Behind the low air grille of an air shower stand two pleated prefilters, side by side. This part holds them along one long edge; one part number has to serve both the lower and the upper edge.

- Filters: 395 x 395 x 21 mm each, 350 g, with a frame 18 wide round the pleats
- They lie flat against the back of the grille panel, and air pushes them away from it with about 10 N in all
- They need 0.5 mm of play at their edges and ends, and mustn't slide out sideways
- Panel, at the upper edge only: M4 studs at ±250 mm from the middle, 26.5 mm outside the filters' edge
- The lower one stays for good. The upper one comes off by hand, without tools, every 1 to 6 months
- 480 a year, in room air, at times wiped with isopropanol

Ten newtons need little metal; what matters is quick removal. A Z section of 1.0 mm stainless 304, cut by laser and folded, does it.

The foot is 34 wide and lies on the panel, with two 5 mm holes for the studs. The web stands 21 high, the filter's thickness. The rim reaches 18 over the filter's frame and stops where the pleats begin, so it blocks no air.

One end has a tab, folded 14 mm back toward the panel and 395.5 from the middle: half a millimetre clear of the filters. The other end is open. Turned half round for the opposite edge, the same rail closes the other end, so two identical pieces trap both filters.

The lower rail is spot welded through its foot. The upper one is held by two knurled nuts on the studs. The holes are 1 mm oversize, so it drops on easily.

Hands grip this rail at every filter change, and the laser leaves its edges sharp enough to cut them. So a flap brush breaks all edges 0.2 to 0.3 mm, on both faces of the blank, while it is still flat.

The part in CadQuery (millimetres):

```python
"""Prefilter rail. A Z section; its foot lies on the panel, on z = 0, and its web's inner face on y = 0, 0.5 off the prefilters' edges."""

import cadquery as cq

THIN = 1.0
LOOSE = {4: 5, 5: 6, 6: 7}  # clearance holes by thread, where folded or welded pieces have to be lined up
PREFILTER, PREFILTER_D = 395, 21  # stock G4 panel
PREFILTER_RIM, PREFILTER_FOOT, PREFILTER_TAB, PREFILTER_PLAY = 18, 34, 14, 0.5  # a tab on each rail shuts one end
PREFILTER_STUDS = [(-250, -26), (250, -26)]  # the upper rail comes off these

half, stop = PREFILTER - 2 * THIN, PREFILTER + PREFILTER_PLAY

# Inside bend radii are one thickness; all edges are broken 0.2 to 0.3 with a flap brush before folding
rail = (
    cq.Workplane("YZ")
    .moveTo(-PREFILTER_FOOT, 0)
    .lineTo(-2 * THIN, 0)
    .tangentArcPoint((0, 2 * THIN), relative=False)
    .lineTo(0, PREFILTER_D - THIN)
    .tangentArcPoint((THIN, PREFILTER_D), relative=False)
    .lineTo(PREFILTER_RIM, PREFILTER_D)
    .lineTo(PREFILTER_RIM, PREFILTER_D + THIN)
    .lineTo(THIN, PREFILTER_D + THIN)
    .tangentArcPoint((-THIN, PREFILTER_D - THIN), relative=False)
    .lineTo(-THIN, 2 * THIN)
    .tangentArcPoint((-2 * THIN, THIN), relative=False)
    .lineTo(-PREFILTER_FOOT, THIN)
    .close()
    .extrude(half, both=True)
)

tab = (
    cq.Workplane("XZ", origin=(0, PREFILTER_RIM, 0))
    .moveTo(half, PREFILTER_D)
    .lineTo(stop - THIN, PREFILTER_D)
    .tangentArcPoint((stop, PREFILTER_D - THIN), relative=False)
    .lineTo(stop, PREFILTER_D - PREFILTER_TAB)
    .lineTo(stop + THIN, PREFILTER_D - PREFILTER_TAB)
    .lineTo(stop + THIN, PREFILTER_D - THIN)
    .tangentArcPoint((stop - THIN, PREFILTER_D + THIN), relative=False)
    .lineTo(half, PREFILTER_D + THIN)
    .close()
    .extrude(PREFILTER_TAB)
)

holes = cq.Workplane("XY").pushPoints(PREFILTER_STUDS).circle(LOOSE[4] / 2).extrude(THIN)

result = rail.union(tab).cut(holes)
```
